This part is the whole load-bearing body of a 1U shelf for 19-inch racks. It hangs from the two front posts, with nothing behind to support it.

Positions are from the centre of the rack unit, on the posts' front faces.
- Posts: inner edges at 225 mm left and right.
- Fixings: four M6 screws at 232.55 mm left and right, 15.875 mm above and below centre, with washers 12.5 mm across.
- Front: at most 482.6 mm wide and 43.65 mm high.
- Neighbouring units begin 22.2 mm above and below centre.
- Equipment: 440 mm wide, 350 mm deep, 20 kg spread evenly.
- Under load, at most 1 mm into the unit below; afterwards, at most 0.2 mm of lasting sag.
- One stock item for two kinds of user: those who slide equipment on and off, and those who want it kept from creeping off.
- Overall depth up to 450 mm, mass up to 4 kg.
- Dry indoor use, black, low cost; 20,000 a year.

With 20 kg centred 200 mm behind the posts, plus its own weight, each side must pass 23 N m into its post. A flat deck would droop far too much, so I fold one 2 mm sheet into a tray. Its walls are 35 mm high above the deck in front and taper to 23 mm as the moment fades. Lips folded down, 8 and 9 mm deep, stiffen the free edges; turned over, they retain equipment at the front and rear.

The ears' bends are stressed most. S355MC resists setting there and takes the 1.6 mm inside radius. Walls 447 mm apart outside keep the ears' lever short, clear the posts by 1.5 mm a side and leave 443 mm inside.

The tray climbs 0.5 degree to the rear to offset sag. Turned over, it falls by as much instead, 3.5 mm at the rear, and sag adds to that; equipment then leans towards the rear lip. The tapered walls end 8.5 mm above the ears' lower edges there; less the 3.5 mm of sag that the rise allows for, 5 mm is left, so they still stay out of the unit below. Slots of 10 × 7 mm absorb post errors, and sit symmetrically so that the part can be inverted. The front lip stops short of the walls, since the ears' feet lie there in the flat.

At 20,000 a year the blank is die-cut from coil, then folded on a press brake and powder coated.

The model, in FreeCAD:

```python
"""Shelf. The right half, mirrored. The ears' front faces lie at y = 0, their feet at z = 0."""

import FreeCAD as App
import Part
from FreeCAD import Vector

PANEL_WIDTH = 482  # the standard's 482.6, less room for the coat and the scatter of four bends
SLOT_SPAN = 465.1
SLOT_PITCH = 31.75
SLOT_LENGTH = 10
SLOT_HEIGHT = 7  # passes an M6 screw after coating
EAR_HEIGHT = 43
EAR_CORNER = 4
SHEET = 2
BEND_IN = 1.6  # 0.8 x the sheet
INSIDE_WIDTH = 443
BODY_WIDTH = INSIDE_WIDTH + 2 * SHEET  # goes between posts 450 apart
DEPTH = 401
RISE = 0.5  # degrees that the tray climbs to the rear, so that the rated load brings it level
DECK_TOP = 8  # the front lip reaches down to the ears' feet
REAR_LIP = 9
WALL_REAR_TOP = 31
WALL_CORNER = 3
FRONT_LIP_WIDTH = 397  # leaves the blank room for the ears' feet
LIP_CORNER = 2
RELIEF = 1  # how far a corner relief reaches past its bends, and its radius
BEND_OUT = BEND_IN + SHEET
WALL_X = BODY_WIDTH / 2
DECK_FLAT_X = WALL_X - BEND_OUT
EAR_FLAT_X = WALL_X + BEND_IN
WALL_FLAT_Z = DECK_TOP + BEND_IN
DECK_FRONT = BEND_OUT + RELIEF
DECK_REAR = DEPTH - BEND_OUT - RELIEF
REAR_LIP_WIDTH = 2 * (DECK_FLAT_X - RELIEF)
RELIEF_TOP = WALL_FLAT_Z + RELIEF
SLOT_Z = [(EAR_HEIGHT - SLOT_PITCH) / 2, (EAR_HEIGHT + SLOT_PITCH) / 2]
X = Vector(1, 0, 0)
Y = Vector(0, 1, 0)
Z = Vector(0, 0, 1)
CORNER = Vector(0, BEND_OUT, WALL_FLAT_Z)
TILT = App.Placement(Vector(0, 0, 0), App.Rotation(X, RISE), CORNER)


def arc(start, end, centre):
    """The shorter arc from start to end."""
    radius = start.distanceToPoint(centre)
    middle = centre + (start + end - centre * 2).normalize() * radius
    return Part.Arc(start, middle, end).toShape()


def bend(centre, start, end, sweep):
    """The quarter ring of a 90 degree bend, from one direction to the other, swept along the bend."""
    outer_start = centre + start * BEND_OUT
    outer_end = centre + end * BEND_OUT
    inner_start = centre + start * BEND_IN
    inner_end = centre + end * BEND_IN
    section = Part.Wire([
        arc(outer_start, outer_end, centre),
        Part.makeLine(outer_end, inner_end),
        arc(inner_end, inner_start, centre),
        Part.makeLine(inner_start, outer_start),
    ])
    return Part.Face(section).extrude(sweep)


def slot(x, z, length, height, depth):
    """A slot with round ends, centred on x and z, from y = 0 to the rear."""
    radius = height / 2
    left = x - length / 2 + radius
    right = x + length / 2 - radius
    bottom = z - radius
    top = z + radius
    outline = Part.Wire([
        Part.makeLine(Vector(left, 0, bottom), Vector(right, 0, bottom)),
        Part.Arc(Vector(right, 0, bottom), Vector(right + radius, 0, z), Vector(right, 0, top)).toShape(),
        Part.makeLine(Vector(right, 0, top), Vector(left, 0, top)),
        Part.Arc(Vector(left, 0, top), Vector(left - radius, 0, z), Vector(left, 0, bottom)).toShape(),
    ])
    return Part.Face(outline).extrude(Y * depth)


def edges_at(shape, *middles):
    """The edges that have their middles at the given points."""
    return [
        edge for edge in shape.Edges
        if any(edge.CenterOfMass.distanceToPoint(middle) < 1e-4 for middle in middles)
    ]


def on_tray(y, z):
    """Where a point of the upright ear lies against the level tray, on the wall's outside."""
    return TILT.inverse().multVec(Vector(WALL_X, y, z))


# Deck, with a neck for each lip
front_neck = Vector(FRONT_LIP_WIDTH / 2, BEND_OUT, DECK_TOP)
front_edge = Vector(FRONT_LIP_WIDTH / 2 + RELIEF, DECK_FRONT, DECK_TOP)
rear_edge = Vector(DECK_FLAT_X, DECK_REAR, DECK_TOP)
rear_neck = Vector(REAR_LIP_WIDTH / 2, DEPTH - BEND_OUT, DECK_TOP)
necks = Part.makePolygon([
    rear_neck,
    Vector(0, DEPTH - BEND_OUT, DECK_TOP),
    Vector(0, BEND_OUT, DECK_TOP),
    front_neck,
])
side = Part.makePolygon([front_edge, Vector(DECK_FLAT_X, DECK_FRONT, DECK_TOP), rear_edge])
deck_outline = Part.Wire(
    necks.Edges
    + [arc(front_neck, front_edge, front_neck + X * RELIEF)]
    + side.Edges
    + [arc(rear_edge, rear_neck, rear_edge + Y * RELIEF)]
)
deck = Part.Face(deck_outline).extrude(Z * -SHEET)

# Front and rear lips, folded down
lips = []
for width, height, bend_y, outward, back_y in (
    (FRONT_LIP_WIDTH, DECK_TOP, BEND_OUT, Y * -1, SHEET),
    (REAR_LIP_WIDTH, REAR_LIP, DEPTH - BEND_OUT, Y, DEPTH),
):
    lip_bend = bend(Vector(0, bend_y, DECK_TOP - BEND_OUT), outward, Z, X * (width / 2))
    lip = Part.makeBox(
        width / 2, SHEET, height - BEND_OUT, Vector(0, back_y - SHEET, DECK_TOP - height)
    )
    lip_corner = Vector(width / 2, back_y - SHEET / 2, DECK_TOP - height)
    lip = lip.makeFillet(LIP_CORNER, edges_at(lip, lip_corner))
    lips += [lip_bend, lip]

# Side wall, folded up and tapering to the rear
wall_bend = bend(
    Vector(DECK_FLAT_X, DECK_FRONT, WALL_FLAT_Z), X, Z * -1, Y * (DECK_REAR - DECK_FRONT)
)
wall_front = Vector(WALL_X, DECK_FRONT, WALL_FLAT_Z)
wall_relief = on_tray(BEND_OUT, RELIEF_TOP)
wall_sides = Part.makePolygon([
    wall_front,
    Vector(WALL_X, DECK_REAR, WALL_FLAT_Z),
    Vector(WALL_X, DECK_REAR, WALL_REAR_TOP),
    on_tray(BEND_OUT, EAR_HEIGHT),
    wall_relief,
])
wall_outline = Part.Wire(
    wall_sides.Edges + [arc(wall_relief, wall_front, CORNER + X * WALL_X)]
)
wall = Part.Face(wall_outline).extrude(X * -SHEET)
wall_corner = Vector(WALL_X - SHEET / 2, DECK_REAR, WALL_REAR_TOP)
wall = wall.makeFillet(WALL_CORNER, edges_at(wall, wall_corner))

tray = deck.multiFuse(lips + [wall_bend, wall]).removeSplitter()
tray.Placement = TILT

# Ear's bend, which ends in a round relief
ear_bend = bend(
    Vector(EAR_FLAT_X, BEND_OUT, WALL_FLAT_Z), X * -1, Y * -1, Z * (EAR_HEIGHT - WALL_FLAT_Z)
)
relief = slot(EAR_FLAT_X - BEND_OUT, WALL_FLAT_Z, 2 * BEND_OUT, 2 * RELIEF, BEND_OUT)
ear_bend = ear_bend.cut(relief)

ear = Part.makeBox(PANEL_WIDTH / 2 - EAR_FLAT_X, SHEET, EAR_HEIGHT, Vector(EAR_FLAT_X, 0, 0))
outer_corners = [Vector(PANEL_WIDTH / 2, SHEET / 2, z) for z in (0, EAR_HEIGHT)]
ear = ear.makeFillet(EAR_CORNER, edges_at(ear, *outer_corners))
ear = ear.makeFillet(RELIEF, edges_at(ear, Vector(EAR_FLAT_X, SHEET / 2, 0)))
for z in SLOT_Z:
    ear = ear.cut(slot(SLOT_SPAN / 2, z, SLOT_LENGTH, SLOT_HEIGHT, SHEET))

half = ear_bend.multiFuse([ear, tray]).removeSplitter()
shelf = half.fuse(half.mirror(Vector(0, 0, 0), X)).removeSplitter()

result = shelf
Part.show(result)
```
